The tip of a prosthetic index finger, where the tendon that curls the finger ends. Ten a year; the datum is the tip joint's axis.
- Length to the fingertip: 21 mm.
- Joint: 60° of travel, from a rest position bent by 4°. The strip's slot and the tendon's entry below are set out from a line that halves this bend, and so rises 2° from the tip's length toward the back of the finger. The segment behind has cups of 2.5 mm radius, starting 4.35 mm each side of the middle. Round each cup runs a lip 1.6 mm thick, a quarter turn from straight under the axis to straight behind it.
- Rubber strip that opens it: 6.5 x 1.5 mm, with 0.7 mm barbs. Its slot starts 3 mm from the axis and 1.2 mm above it, slopes 8° toward the palm on its way to the fingertip and is 3.8 mm deep.
- Tendon: a loop of 0.4 mm braid that enters 3 mm ahead of the axis and 1.6 mm under it. It is fastened here, is proved at 100 N, and must be renewable.
- A soft pad, 7 x 7 x 1 mm, faces the palm.
- Grip at the tip: 2.5 N.

A clamp could slip on smooth braid, so the loop is tied round a bar that is part of the segment. The bar is 3 mm thick and spans a pocket 3.6 mm wide. At the 100 N proof load it bends with 100 x 3.6 / 8 = 45 N mm, or 17 MPa, which PA12 carries.

The pocket is 6 mm long and opens toward the palm, so a needle reaches the knot. The pad covers it, and peels off when the tendon is renewed.

Two knobs of 2.2 mm radius sit in the cups behind and take the tendon's thrust. The body is 14.5 mm wide at the joint and tapers to a rounded tip of 5.3 mm radius.

Powder printing makes bar and pocket in one piece. The tip lies on its side, so the knobs come out round, and the tendon's way is drilled as far as the pocket.

The model, in FreeCAD:

```python
"""Index distal."""

import math
import FreeCAD as App
import Part
from FreeCAD import Vector

PLAY, FIT = 0.2, 0.4  # at a seam between printed pieces; across a pocket or spigot, whose sintered faces stray 0.15
LENGTH, WIDTH = 21, 17
JOINT_RANGE, JOINT_SET = 60, 4  # tip joint: travel, and the bend that is printed in
JOINT_WIDTH, DIGIT_HIGH = 0.85, 0.88  # of a digit's width, at the joint; height to width
FINGER_DOME = 5.3
SLIT = 0.15
WEB_WIDE, WEB_THICK, WEB_TAB = 6.5, 1.5, 3.8  # of the rubber strip in the joint, here called web
WEB_SPAN, WEB_RISE, WEB_ROOM = 3, 1.2, 1  # the walls in which a web's ends sit, from the axis; room for its arch
PRELOAD = 16  # between the slots of a straight digit; the web opens it with 2 N mm, and is strained 17 % at most
WEB_BARB = 0.7
WEB_NECK = 1.4
KNOB_R, KNOB_PLAY, CUP_LIP, CHEEK = 2.2, 0.3, 1.6, 0.9
TENDON_D = 0.4
TENDON_WAY = 1.2
TENDON_FLARE = 0.3
ANCHOR_D, ANCHOR_AT, KNOT_ROOM = 3, (3, -0.8), (6, 3.6, 1.6)  # the bar, behind the dome and under the axis; length, width and roof of the pocket round it
OUTER_MOUTH = (3, 1.6)
SHORT_PAD, PAD_SUNK = (7, 7, 1), 0.6
X, Y, Z = Vector(1, 0, 0), Vector(0, 1, 0), Vector(0, 0, 1)


def steps(start, end, count):
    return [start + (end - start) * k / count for k in range(count + 1)]


def outline(x, half, high, fullness, count=20):
    """Points round a section across x. Its fullness is 2 for an ellipse, and more for a squarer shape."""
    points = []
    for turn in steps(0, 2 * math.pi, count)[:-1]:
        c, s = -math.sin(turn), -math.cos(turn)
        reach = (abs(c) ** fullness + abs(s) ** fullness) ** (-1 / fullness)
        points.append(Vector(x, reach * c * half, reach * s * high))
    return points


def loop(points):
    curve = Part.BSplineCurve()
    curve.interpolate(Points=points, PeriodicFlag=True, Parameters=[float(i) for i in range(len(points) + 1)])
    return Part.Wire([curve.toShape()])


def lofted(rows):
    return Part.makeLoft([loop(outline*row) if False else loop(outline(*row)) for row in rows], True, False, False, 8)


def profile(corners):
    """A face in the XZ plane."""
    points = [Vector(x, 0, z) for x, z in corners]
    return Part.Face(Part.makePolygon(points + points[:1]))


def prism(corners, half_wide):
    return profile(corners).translated(Vector(0, -half_wide, 0)).extrude(Vector(0, 2 * half_wide, 0))


def girth_at(x):
    """Half width and half height along the segment, which tapers to its dome."""
    half = WIDTH * JOINT_WIDTH / 2
    share = min(max(x / (LENGTH - FINGER_DOME), 0), 1)
    return [a + (FINGER_DOME - a) * share for a in (half, half * DIGIT_HIGH)]


def notch():
    """All that lies across a joint from the piece on that side: a slit on the back, and a notch that shuts at full curl."""
    deep, reach = 16, 30
    slope = math.tan(math.radians(JOINT_RANGE / 2 + 1))
    return prism([(SLIT, reach), (SLIT, 0), (SLIT + deep * slope, -deep), (-reach, -deep), (-reach, reach)], 30)


def on_flanks(inner, outer, start=0, arc=360, play=0, reach=14):
    """Part of a ring round a joint's axis, outside each cheek. Angles count from ahead toward the palm."""
    cheek = (WEB_WIDE + FIT) / 2 + CHEEK + play
    rings = []
    for low, top in ((cheek, reach), (-reach, -cheek)):
        points = [Vector(inner, low, 0), Vector(outer, low, 0), Vector(outer, top, 0), Vector(inner, top, 0)]
        face = Part.Face(Part.makePolygon(points + points[:1]))
        rings.append(face.rotated(Vector(), Y, start).revolve(Vector(), Y, arc))
    return rings


def web_seat():
    """Room for half a web and its tendon between the cheeks, and the slot with a lead-in and two shoulders that takes its end."""
    half, wide = (WEB_THICK + PLAY) / 2, WEB_WIDE + FIT
    floor = [(0, -1.5 * half), (half, -half), (WEB_TAB, -half)]  # eased where the web bends over its lip
    roof = [(WEB_TAB, half), (0.4, half), (-0.6, half + 0.4)]
    slot = App.Placement(Vector(WEB_SPAN, 0, WEB_RISE), App.Rotation(Y, PRELOAD / 2)).toMatrix()
    top = WEB_RISE + WEB_THICK / 2 + WEB_ROOM
    room = Part.makeBox(2 * WEB_SPAN, wide, 14, Vector(-WEB_SPAN, -wide / 2, top - 14))
    tab = prism(floor + roof, wide / 2).transformed(slot)
    barb = WEB_WIDE / 2 + WEB_BARB + PLAY / 2
    barbs = Part.makeBox(WEB_TAB - WEB_NECK, 2 * barb, 2 * half, Vector(WEB_NECK, -barb, -half)).transformed(slot)
    return room.fuse(tab).removeSplitter().fuse(barbs).removeSplitter()


def knob_end():
    """What is cut from the near end of a segment: it keeps its two knobs, and clears the lips that swing under them."""
    lips = on_flanks(KNOB_R, KNOB_R + CUP_LIP + 2 * KNOB_PLAY, 86 - JOINT_RANGE, JOINT_RANGE + 8)
    gap = notch().fuse(lips).removeSplitter()
    gap = gap.cut(on_flanks(0, KNOB_R, play=PLAY)).removeSplitter()
    return gap.fuse(web_seat()).removeSplitter()


def segment_rows():
    start, radius = -KNOB_R - 0.4, FINGER_DOME
    neck = LENGTH - radius
    shank = [(x, *girth_at(x), 2.6 - 0.3 * max(x, 0) / neck) for x in steps(start, neck, round((neck - start) / 2))]
    return shank + [
        (neck + radius * math.sin(turn), radius * math.cos(turn), radius * math.cos(turn), 2 + 0.3 * math.cos(turn) ** 2)
        for turn in steps(0, math.radians(82), 4)[1:]
    ]


def tendon_bore(entry, leave):
    """From one flared mouth to the other."""
    bore, mouth = TENDON_WAY / 2, TENDON_WAY / 2 + TENDON_FLARE
    long = (leave - entry).Length
    way = profile([
        (0, -2 * TENDON_FLARE), (mouth, -2 * TENDON_FLARE), (mouth, 0), (bore, TENDON_FLARE),
        (bore, long - TENDON_FLARE), (mouth, long), (mouth, long + 2 * TENDON_FLARE), (0, long + 2 * TENDON_FLARE),
    ]).revolve(Vector(), Z, 360)
    return way.transformed(App.Placement(entry, App.Rotation(Z, leave - entry)).toMatrix())


near_end = App.Rotation(Y, -JOINT_SET / 2)
anchor = Vector(LENGTH - FINGER_DOME - ANCHOR_AT[0], 0, ANCHOR_AT[1])  # in the middle of the bar round which the tendon is tied

# where the tendon enters the segment, and where it comes into the pocket of its knot
entry = near_end.multVec(Vector(OUTER_MOUTH[0], 0, -OUTER_MOUTH[1]))
leave = anchor + Vector(-KNOT_ROOM[0] / 2, 0, -ANCHOR_D / 2 - TENDON_D)

piece = lofted(segment_rows())
piece = piece.cut(knob_end().transformed(App.Placement(Vector(), near_end).toMatrix())).removeSplitter()

# the knot's pocket, which the pad shuts
long, wide, roof = KNOT_ROOM
high = 3 * FINGER_DOME
pocket = Part.makeBox(long, wide, high, anchor + Vector(-long / 2, -wide / 2, ANCHOR_D / 2 + roof - high))
piece = piece.cut(pocket).removeSplitter()
bar = Part.makeCylinder(ANCHOR_D / 2, wide, anchor - Vector(0, wide / 2, 0), Y)
piece = piece.fuse(bar).removeSplitter()

# on the floor of the pad's seat, over the knot, with z out of the palm side
near, high = girth_at(0)[1], girth_at(anchor.x)[1]
lean = math.degrees(math.atan((near - high) / anchor.x))
pad_frame = App.Placement(Vector(anchor.x, 0, PAD_SUNK - high), App.Rotation(Y, -lean) * App.Rotation(X, 180))
long, wide, thick = SHORT_PAD
seat = Part.makeBox(long + FIT, wide + FIT, 3 * thick, Vector(-(long + FIT) / 2, -(wide + FIT) / 2, 0))
piece = piece.cut(seat.transformed(pad_frame.toMatrix())).removeSplitter()

piece = piece.cut(tendon_bore(entry, leave)).removeSplitter()

result = piece
Part.show(result)
```
